We need the reaction vessel for the analyzer: one piece with five cells, each for 300 to 600 µL, read from 340 to 630 nm.

It stands in a heated slot at 37 °C, 8.3 mm wide and 17 mm deep, with 36.75 mm between the end wall and a fence. A fork with 38.2 mm between its tines, its bar 28.9 mm above the slot's floor, pushes it lengthwise into a reader slot 8.6 mm wide. There a 2.6 mm beam crosses the width, 5 mm above the floor. The fork carries the piece's middle from 45 mm before the beam to 15 mm past it, and every cell must get its reading. A 1.2 mm needle fills the cells from above. Eight per machine makes 2,400 a year, before spares.

Five equal cells with clear walls, 2,400 times a year, call for injection moulding, in an acrylic grade that passes 340 nm.

With 15 mm of travel past the beam, the outer cells may lie at most 15 mm from the middle. A 7 mm pitch puts them at 14. Cells are 5.8 × 5.6 mm at the rim and the walls 1.2 mm, which makes the strip 36.2 × 8 mm, inside both slots. At 27 mm high it passes 1.9 mm under the fork's bar and holds about 750 µL a cell.

Inside and outside both taper by 0.6° toward the foot, so it leaves the mould and the optical walls stay evenly thick. At the beam the light path is 5.1 mm and the cell 5.3 mm wide, twice the beam. The lower ends are bevelled and the upright corners rounded to 1.8 mm, so the strip leads itself into the reader. The gate goes on the rim, away from light and guides.

The model, in CadQuery:

```python
"""Cuvette strip. Of a grade that passes 340 nm; its bevelled, round-cornered ends lead it past the fence and into the reader"""

import cadquery as cq

CELLS, CELL_PITCH, CELL_W, CELL_PATH, STRIP_H, STRIP_T, STRIP_DRAFT = 5, 7, 5.8, 5.6, 27, 8, 0.6
STRIP_L = CELLS * CELL_PITCH + CELL_PITCH - CELL_W
RIGHT = (1, 0, 0)
DOWN = (0, 0, -1)


def drafted(length, width, r, z0, z1):
    """A round-cornered block from z0 down to z1 that narrows by STRIP_DRAFT on the way."""
    profile = cq.Sketch().rect(length, width).vertices().fillet(r)
    return (
        cq.Workplane(cq.Plane((0, 0, z0), RIGHT, DOWN))
        .placeSketch(profile)
        .extrude(z0 - z1, taper=STRIP_DRAFT)
    )


def strip_body():
    x = STRIP_L / 2
    bevelled = (
        cq.Workplane("XZ")
        .polyline([(1.1 - x, 0), (x - 1.1, 0), (x + 1, 2.1), (x + 1, STRIP_H), (-x - 1, STRIP_H), (-x - 1, 2.1)])
        .close()
        .extrude(STRIP_T, both=True)
    )
    return drafted(STRIP_L, STRIP_T, 1.8, STRIP_H, 0).intersect(bevelled)


cell = drafted(CELL_W, CELL_PATH, 0.6, STRIP_H, 1.2).faces("<Z").edges().fillet(0.3)
cells = (
    cq.Workplane("XY")
    .rarray(CELL_PITCH, 1, CELLS, 1)
    .eachpoint(lambda loc: cell.val().moved(loc))
)

result = strip_body().cut(cells)
```
